In a peristaltic pump for buffers, this part carries the rollers round inside a half-circle track of 26 mm radius, where they squeeze an 8 mm silicone tube to 2.5 mm and at least one must always pinch it. The rollers are 14 mm across and 15.6 mm long and turn on 4 mm dowel pins, 22 mm long; the shaft offers a seat of 12.04 mm with a 14 mm collar 11 mm from the tube's middle plane, and bearings stand 15 mm from that plane on both sides. Five hundred a year are wanted, for a motor of up to 1.5 N m that runs both ways, and a split tube can wet the whole rotor.

To leave 2.5 mm under a 14 mm roller, the pins must sit at 26 - 2.5 - 7 = 16.5 mm from the axis. Three rollers stand 120 degrees apart on a 180 degree track, so each one pinches the tube 60 degrees before the one ahead lets go.

I turn the spool in one piece from aluminium bar, so the pin holes in both flanges can be drilled in line. The flanges are 3 mm thick and 16 mm apart, which gives the rollers 0.4 mm of end play. The pins' holes are 3.97 mm, a press fit. If one pin takes the motor's full torque, it sees 1.5 / 0.0165 = 91 N on 24 mm² of flange, or 4 MPa.

The flanges are 40.5 mm across, which leaves 1.8 mm of metal outside each pin. The 18 mm core clears the rollers by 0.5 mm. The 12 mm bore is pressed on the shaft up to its collar.

Salt buffer from a split tube would pit bare aluminium, most of all against the stainless pins and shaft. So I have the spool anodised, 10 µm thick, after drilling and with the bore and the pin holes plugged to keep their press fits. The metal at those holes stays bare, so the rotor must still be rinsed with water and dried when a split tube is changed.

The part in FreeCAD (millimetres):

```python
"""Spool, anodised with its bore and pin holes plugged."""

import FreeCAD as App
import Part
from FreeCAD import Vector

SMALL_EDGE = 0.3
TRACK = 26
OCCLUSION = 2.5
ROLLER = 14
ROLLER_PIN = 4
SPOOL = 40.5
SPOOL_LONG = 22
SPOOL_GAP = 16
SPOOL_CORE = 18
SPOOL_BORE = 12
ROLLER_R = TRACK - OCCLUSION - ROLLER / 2
PIN_HOLE = ROLLER_PIN - 0.03


def cylinder(radius, height):
    """An upright cylinder centred on the origin."""
    return Part.makeCylinder(radius, height, Vector(0, 0, -height / 2))


spool = cylinder(SPOOL / 2, SPOOL_LONG)
rims = [edge for edge in spool.Edges if isinstance(edge.Curve, Part.Circle)]
spool = spool.makeChamfer(SMALL_EDGE, rims)

gap = cylinder(SPOOL / 2 + 1, SPOOL_GAP).cut(cylinder(SPOOL_CORE / 2, SPOOL_GAP + 2))
spool = spool.cut(gap)
spool = spool.cut(cylinder(SPOOL_BORE / 2, SPOOL_LONG + 2))

pin_hole = cylinder(PIN_HOLE / 2, SPOOL_LONG + 2).translated(Vector(ROLLER_R, 0, 0))
for i in range(3):
    spool = spool.cut(pin_hole.rotated(Vector(0, 0, 0), Vector(0, 0, 1), i * 120))

result = spool
Part.show(result)
```
